- This lid closes the gear room of a steering servo and hangs it in the car. 1,500 a year; dust and damp outside.
- Datum: centre of the servo's floor, z up. The lid starts at z = 19 on a 40 x 20 body, with an oval lip of radius 8.59 about x = ±10, 2 high, a 0.6 seal cord and M2 countersunk screws on 35.4 x 15.4.
- Car: M3 grommets in 4.5 holes on 48.6 x 10.2, ears resting at z = 19.
- x = -10: 6 mm shaft with a 6 x 0.6 O-ring; bearing 6 x 10 x 2.5 from z = 26.05, 170 N. The horn starts at z = 29.9 and pulls 54 N at z = 34.6.
- Bushes 3.5 x 1.3 at x = 0.4 and 9.4, faces at z = 26.2. Wheels turn at x = -10 (15.76 across, up to z = 23.5), x = 0.4 (13.86 across, up to z = 25.85) and x = 9.4 (14.46 across up to z = 20, 8.6 up to z = 23.5, then a 5.34 pinion up to z = 25.85).
- A 2 mm pin, 5.5 from the shaft's axis, up to z = 25.4, must stop 100 degrees either side of -x, with 196 N.
- Label 15.6 x 13 x 0.1 on top.

Bearing, bushes and stops must agree with one another, so they are all cut in one set-up, in 6061-T6 with the outside already milled. Black anodising protects it.

The roof follows what is beneath it. Its border is at 26.6; a pad rises to 28.3 over the bushes and a boss to 29.7 over the bearing. That leaves 0.65 mm above the bush seats under the label.

The ears are 2.4 thick. The horn's pull tips the servo with 54 x 15.6 = 840 N mm, or about 41 N at each hole. With 4.3 mm of overhang that makes some 20 MPa at the wall.

Each stop lug has a cove, 2.1 across, so the pin lies in a hollow rather than on an edge. The O-ring's gland is 6.96 across for 20% squeeze. A 20 degree lead-in, 0.35 long with rounded edges, lets the ring slide in from below unharmed.

The part in build123d (millimetres):

```python
"""Top case."""

from math import degrees, radians, sqrt, tan
from build123d import *

LENGTH, WIDTH, CORNER_R = 40, 20, 1.5
HIGH_SEAM = 19
TOP_FACE = 26.6
EDGE_R = 0.5
EAR_SPAN, EAR_WIDTH, EAR_THICK, EAR_TIP_R, EAR_ROOT_R = 54.6, 18.2, 2.4, 0.8, 1.6
EAR_BLEND_R, EAR_BREAK, EAR_BREAK_FROM = 1, 0.25, 21.9
MOUNT_X, MOUNT_Y, MOUNT_D, MOUNT_SLOT, MOUNT_MOUTH_R = 48.6, 10.2, 4.5, 3.3, 0.3  # standard servo mount, for M3 grommets
PAD_WIDTH, PAD_END, PAD_BOW_R, PAD_CORNER_R, PAD_TOP, PAD_CHAMFER = 17.4, 16, 45, 2.5, 28.3, 1.1
BOSS_D, BOSS_TOP, BOSS_CHAMFER = 12.4, 29.7, 0.8
LABEL_X, LABEL_LENGTH, LABEL_WIDTH, LABEL_R, LABEL_THICK, LABEL_GAP = 5.8, 15.6, 13, 1.2, 0.1, 0.1
SCREW_X = 35.4
SCREW_Y = 15.4
SCREW_CLEAR = 2.2
FLAT_HEAD_SINK_D = 3.6
OUTPUT_X = -10
LONG_PIN_X = OUTPUT_X + 10.4
MOTOR_X = LONG_PIN_X + 9  # the second bush lies over the motor
ROOM_R = 8.6
LIP_PLAY = 0.01
LIP_R = ROOM_R - LIP_PLAY
GLAND_WIDE = 0.75
GLAND_DEEP = 0.48
LUG_FOOT, LUG_R, LUG_BACK_X, GEAR_ROOF, CEILING, CEILING_R, CEILING_END = 23.8, 1.3, 2, 25.7, 26.2, 7.3, 15
END_PLAY = 0.05
PRESS = 0.02  # the bearing's seat is half of this under the bearing's size, for N7
BUSH_D = 3.5
BUSH_LENGTH = 1.3
BUSH_SEAT = BUSH_LENGTH + END_PLAY
SMALL_BREAK = 0.1
UPPER_BEARING, UPPER_BEARING_Z = (6, 10, 2.5), 26.05  # MR106: bore, outside, width; static rating 218 N
UPPER_RELIEF_D = 8.6
SHAFT_HOLE = 6.2
STOP_ANGLE = 100
STOP_D = 2
STOP_RADIUS = 5.5
COVE_D = 2.1
UPPER_SEAT_D = UPPER_BEARING[1] - PRESS / 2
UPPER_SEAT_TOP = UPPER_BEARING_Z + UPPER_BEARING[2]
RING_LEAD_IN, RING_LEAD_ANGLE, RING_LEAD_R, UPPER_RELIEF_DEEP = 0.35, 20, 0.1, 0.05
SHAFT_GLAND_D, SHAFT_GLAND_MOUTH, SHAFT_GLAND_TOP = UPPER_BEARING[0] + 2 * GLAND_DEEP, UPPER_SEAT_TOP + UPPER_RELIEF_DEEP, UPPER_SEAT_TOP + GLAND_WIDE
UP = (Align.CENTER, Align.CENTER, Align.MIN)


def level(z):
    return Plane.XY.offset(z)


def rim(part, z):
    """The edges of a part that lie at height z."""
    return [e for e in part.edges() if abs(e.bounding_box().min.Z - z) < 1e-4 and abs(e.bounding_box().max.Z - z) < 1e-4]


def seat(d, depth, lead_in=SMALL_BREAK):
    """A flat-bottomed hole from z = 0 down, with a chamfered mouth."""
    with BuildPart() as p:
        with BuildSketch(Plane.XZ):
            Polygon((0, 0), (d / 2 + lead_in, 0), (d / 2, -lead_in), (d / 2, -depth), (0, -depth), align=None)
        revolve(axis=Axis.Z)
    return p.part


def room(radius):
    """The oval that rooms, lips and seals follow; one end is centred on the output."""
    with BuildSketch() as s:
        SlotCenterToCenter(-2 * OUTPUT_X, 2 * radius)
    return s.sketch


def screw_places():
    return GridLocations(SCREW_X, SCREW_Y, 2, 2)


def ear_outline():
    """The top case at the height of its ears."""
    with BuildSketch() as s:
        RectangleRounded(LENGTH, WIDTH, CORNER_R)
        RectangleRounded(EAR_SPAN, EAR_WIDTH, EAR_TIP_R)
        fillet([v for v in s.vertices() if abs(abs(v.Y) - EAR_WIDTH / 2) < 1e-4 and abs(v.X) < LENGTH / 2], EAR_ROOT_R)
        with GridLocations(MOUNT_X, MOUNT_Y, 2, 2):
            Circle(MOUNT_D / 2, mode=Mode.SUBTRACT)
        with GridLocations(EAR_SPAN, MOUNT_Y, 2, 2):
            Rectangle(EAR_SPAN - MOUNT_X, MOUNT_SLOT, mode=Mode.SUBTRACT)
        fillet([v for v in s.vertices() if abs(v.X) > MOUNT_X / 2 and abs(abs(abs(v.Y) - MOUNT_Y / 2) - MOUNT_SLOT / 2) < 1e-4], MOUNT_MOUTH_R)
    return s.sketch


def ear_profile():
    """The ears with their upper edges broken, and between them their outline up to the top face."""
    with BuildPart() as p:
        with BuildSketch(level(HIGH_SEAM)):
            add(ear_outline())
        extrude(amount=EAR_THICK)
        chamfer(rim(p, HIGH_SEAM + EAR_THICK), EAR_BREAK)
        with BuildSketch(level(HIGH_SEAM)):
            add(ear_outline())
            Rectangle(2 * EAR_BREAK_FROM, 2 * WIDTH, mode=Mode.INTERSECT)
        extrude(amount=TOP_FACE - HIGH_SEAM)
    return p.part


def pad_outline():
    """Round at the output, bowed at the motor end."""
    half = PAD_WIDTH / 2
    corner_x = PAD_END - PAD_BOW_R + sqrt(PAD_BOW_R ** 2 - half ** 2)
    with BuildSketch() as s:
        with BuildLine():
            ThreePointArc((OUTPUT_X, half), (OUTPUT_X - half, 0), (OUTPUT_X, -half))
            Line((OUTPUT_X, -half), (corner_x, -half))
            ThreePointArc((corner_x, -half), (PAD_END, 0), (corner_x, half))
            Line((corner_x, half), (OUTPUT_X, half))
        make_face()
        fillet(s.vertices().group_by(Axis.X)[-1], PAD_CORNER_R)
    return s.sketch


def label_recess():
    with BuildSketch() as s:
        with Locations((LABEL_X, 0)):
            RectangleRounded(LABEL_LENGTH + 2 * LABEL_GAP, LABEL_WIDTH + 2 * LABEL_GAP, LABEL_R + LABEL_GAP)
    return s.sketch


def lug_room():
    """The upper part of the gear room. Two lugs stand in it, which the stop pin meets."""
    reach = STOP_ANGLE - degrees((COVE_D - STOP_D) / 2 / STOP_RADIUS)
    with BuildSketch() as sweep_room:
        Circle(ROOM_R)
        with Locations((STOP_D / 4, 0)):
            Rectangle(WIDTH, WIDTH, align=(Align.MAX, Align.CENTER), mode=Mode.INTERSECT)
        fillet(sweep_room.vertices().group_by(Axis.X)[-1], LUG_R)
        SlotArc(Edge.make_circle(STOP_RADIUS, start_angle=180 - reach, end_angle=180 + reach), COVE_D)
    with BuildSketch() as s:
        add(sweep_room.sketch.moved(Pos(OUTPUT_X, 0)))
        with Locations((OUTPUT_X, 0)):
            Circle(UPPER_SEAT_D / 2)
        with Locations((LONG_PIN_X, 0)):
            Circle(CEILING_R)
        with Locations(((LUG_BACK_X - OUTPUT_X) / 2, 0)):
            SlotCenterToCenter(-OUTPUT_X - LUG_BACK_X, 2 * ROOM_R)
    return s.sketch


def ceiling_room():
    """The recess under the pad, for the wheel at x = 0.4 and the pinion that drives it."""
    start = LONG_PIN_X - CEILING_R
    with BuildSketch() as s:
        with Locations(((start + CEILING_END) / 2, 0)):
            SlotOverall(CEILING_END - start, 2 * CEILING_R)
    return s.sketch


def shaft_gland():
    """Half section of the relief over the upper bearing, the lead-in and the shaft ring's gland."""
    r, lead_end = SHAFT_GLAND_D / 2, SHAFT_GLAND_MOUTH + RING_LEAD_IN
    mouth_r = r + RING_LEAD_IN * tan(radians(RING_LEAD_ANGLE))
    with BuildSketch() as s:
        Polygon((0, UPPER_SEAT_TOP), (UPPER_RELIEF_D / 2, UPPER_SEAT_TOP), (UPPER_RELIEF_D / 2, SHAFT_GLAND_MOUTH), (mouth_r, SHAFT_GLAND_MOUTH),
                (r, lead_end), (r, SHAFT_GLAND_TOP), (0, SHAFT_GLAND_TOP), align=None)
        fillet([v for v in s.vertices() if UPPER_SEAT_TOP + 1e-4 < v.Y < lead_end + 1e-4 and v.X < mouth_r + 1e-4], RING_LEAD_R)
    return s.sketch


ear_top = HIGH_SEAM + EAR_THICK
with BuildPart() as p:
    # The walls blend into a plate, from which the ears are cut
    with Locations((0, 0, HIGH_SEAM)):
        Box(2 * LENGTH, 2 * WIDTH, EAR_THICK, align=UP)
    with BuildSketch(level(ear_top)):
        RectangleRounded(LENGTH, WIDTH, CORNER_R)
    extrude(amount=TOP_FACE - ear_top)
    fillet([e for e in rim(p, ear_top) if abs(e.center().X) < EAR_SPAN / 2 and abs(e.center().Y) < WIDTH], EAR_BLEND_R)
    add(ear_profile(), mode=Mode.INTERSECT)
    fillet(rim(p, TOP_FACE), EDGE_R)
    with BuildSketch(level(TOP_FACE)):
        add(pad_outline())
    extrude(amount=PAD_TOP - TOP_FACE)
    chamfer(rim(p, PAD_TOP), PAD_CHAMFER)
    with Locations((OUTPUT_X, 0, PAD_TOP)):
        Cylinder(BOSS_D / 2, BOSS_TOP - PAD_TOP, align=UP)
    chamfer(rim(p, BOSS_TOP), BOSS_CHAMFER)
    with BuildSketch(level(PAD_TOP)):
        add(label_recess())
    extrude(amount=-LABEL_THICK, mode=Mode.SUBTRACT)
    with Locations(level(TOP_FACE)), screw_places():
        CounterSinkHole(SCREW_CLEAR / 2, FLAT_HEAD_SINK_D / 2, counter_sink_angle=90)
    # Seal gland, gear room and stop lugs
    for outline, top in ((room(LIP_R + GLAND_WIDE), HIGH_SEAM + GLAND_DEEP), (room(ROOM_R), LUG_FOOT), (lug_room(), GEAR_ROOF),
                         (ceiling_room(), CEILING)):
        with BuildSketch(level(HIGH_SEAM)):
            add(outline)
        extrude(amount=top - HIGH_SEAM, mode=Mode.SUBTRACT)
    # Bearing seat, shaft hole, shaft ring gland with its lead-in, and bush seats
    for d, top in ((UPPER_SEAT_D, UPPER_SEAT_TOP), (SHAFT_HOLE, BOSS_TOP)):
        with Locations((OUTPUT_X, 0, GEAR_ROOF)):
            Cylinder(d / 2, top - GEAR_ROOF, align=UP, mode=Mode.SUBTRACT)
    with BuildSketch(Plane.XZ.shift_origin((OUTPUT_X, 0, 0))):
        add(shaft_gland())
    revolve(axis=Axis((OUTPUT_X, 0, 0), (0, 0, 1)), mode=Mode.SUBTRACT)
    with Locations(*[Plane((x, 0, CEILING), z_dir=(0, 0, -1)) for x in (LONG_PIN_X, MOTOR_X)]):
        add(seat(BUSH_D, BUSH_SEAT), mode=Mode.SUBTRACT)

result = p.part
```
